The rear of a robot joint's housing is open, and this part closes it over the driver board. The origin is where the joint's axis z crosses the axis x of a Ø119 side branch. The housing is Ø120; its 5 mm wide rear rim lies in a plane through z = −41.9 mm that falls 20° toward the branch, whose root has a 4 mm blend. Four radial M2.5 threads lie at 50°, 130°, 230° and 310° from the branch, 2.9 mm in front of the rim's plane. A sponge gasket on the rim wants about 1 mm of room. Plugs reach back to z = −67.5 near the middle and to −62.6 at x = −46. Expect coolant splashes, oil mist and knocks from people. Customers choose the colour. It is wanted 180 times a year.

At 180 a year, with a waist that would need slides in a mould, powder printing in PA12 wins. It takes paint in any colour and needs no draft.

A 2 mm thick skirt overlaps the housing with 0.5 mm of play, enough for printed and cast sizes. Small pads under the four countersunk screws bridge that play, so tightening does not bend the skirt inward. Behind the skirt a ledge, parallel to the housing's rim and 1.1 mm from it along z, squeezes the gasket. The skirt is cut away where the branch and its blend pass. The cut starts at x = 51, which leaves the full 0.5 mm at its two front corners too. If it started at x = 54, they would come within 0.1 mm of the blend, too little for printed and cast sizes.

The rear wall is 2.5 mm thick. The flank is about as thick on average, but uneven, as its inside repeats the waist 2.5 mm further forward: on the branch side it goes from over 3 mm at the front to about 1.3 mm at the rounded rear edge, which powder printing still makes soundly. The flank is drawn in by up to 3 mm as a waist. The rear face crosses the axis at z = −73 and leans 9°, so the room is deepest on the branch side, where leads turn into the branch. On the far side, the plug at x = −46 clears the inside by about 0.7 mm, which is the tightest place.

The part in CadQuery (millimetres):

```python
"""Large cap."""

import math
import cadquery as cq

BOND = 0.05  # from the housing to the pads under the screws
SUNK_HEAD, CLEARANCE = 5.6, 2.9  # ISO 10642 M2.5
RADIUS = 60
SEAM, SLANT, LAP = -35, 20, 8
CAP_FACE, CAP_LEAN, CAP_WALL = -73, 9, 2.5
CAP_SCREW_ANGLES = (50, 130, 230, 310)
CAP_WAIST = (0.3, 2, 3, 2.6, 1.5)  # the waist: how far the cap's flank is set in, from rim to face
CAP_EDGE = 3
BLEND = 4
CAP_RIM = 2.5
CAP_PLAY = 0.5
CAP_PAD = 4.4
GASKET_WIDTH = 3.5


def sin(degrees):
    return math.sin(math.radians(degrees))


def cos(degrees):
    return math.cos(math.radians(degrees))


def tan(degrees):
    return math.tan(math.radians(degrees))


def countersink(depth):
    """Room for a countersunk screw whose head is flush with a round face."""
    cone = (SUNK_HEAD - CLEARANCE) / 2
    return (
        cq.Workplane("XZ")
        .polyline([(0, 1), (SUNK_HEAD / 2 + 1, 1), (CLEARANCE / 2, -cone), (CLEARANCE / 2, -depth), (0, -depth)])
        .close()
        .revolve(360, (0, 0, 0), (0, 1, 0))
        .val()
    )


def radial(radius, z, angle):
    """A place round the z axis that looks outward."""
    plane = cq.Plane(
        origin=(radius * cos(angle), radius * sin(angle), z),
        xDir=(0, 0, -1),
        normal=(cos(angle), sin(angle), 0),
    )
    return cq.Location(plane)


def slanted(z, angle):
    """The plane through the axis at z that falls toward the branch."""
    return cq.Plane(origin=(0, 0, z), xDir=(cos(angle), 0, -sin(angle)), normal=(sin(angle), 0, cos(angle)))


def cap_screw_places(radius):
    return [radial(radius, SEAM - LAP / 2 - RADIUS * cos(a) * tan(SLANT), a) for a in CAP_SCREW_ANGLES]


def oval(radius, z, angle):
    """Where a slanted plane cuts a cylinder about the axis."""
    return cq.Workplane(slanted(z, angle)).ellipse(radius / cos(angle), radius).val()


rim_back = SEAM - LAP - CAP_WALL
waist = [(k / (len(CAP_WAIST) - 1), inset) for k, inset in enumerate(CAP_WAIST)]


def flank(wall):
    start, end = rim_back + wall + 0.5, CAP_FACE + wall
    return cq.Solid.makeLoft([
        oval(
            RADIUS - max(inset + wall, GASKET_WIDTH * bool(wall)),
            start + (end - start) * share,
            SLANT + (CAP_LEAN - SLANT) * share,
        )
        for share, inset in waist
    ])


rim = cq.Solid.makeLoft([oval(RADIUS + CAP_RIM, SEAM, SLANT), oval(RADIUS + CAP_RIM, rim_back, SLANT)])
play = cq.Solid.makeLoft([oval(RADIUS + CAP_PLAY, SEAM + 1, SLANT), oval(RADIUS + CAP_PLAY, SEAM - LAP, SLANT)])

part = cq.Workplane(obj=rim).faces("<Z").edges().fillet(1.5)
part = part.union(flank(0)).faces("<Z").edges().fillet(CAP_EDGE)
part = part.cut(flank(CAP_WALL)).cut(play)

# the rim clears the branch and its blend
part = part.cut(
    cq.Workplane("YZ").workplane(offset=RADIUS * 0.85).circle(RADIUS + BLEND - 0.5).extrude(RADIUS / 2)
)

# pads under the screws bridge the play
pad = cq.Solid.makeCone(CAP_PAD / 2, CAP_PAD / 2 + 0.8, 2 * CAP_PLAY)
for place in cap_screw_places(RADIUS + BOND):
    part = part.union(pad.moved(place))

screw_room = countersink(CAP_RIM + 1)
for place in cap_screw_places(RADIUS + CAP_RIM):
    part = part.cut(screw_room.moved(place))

result = part
```
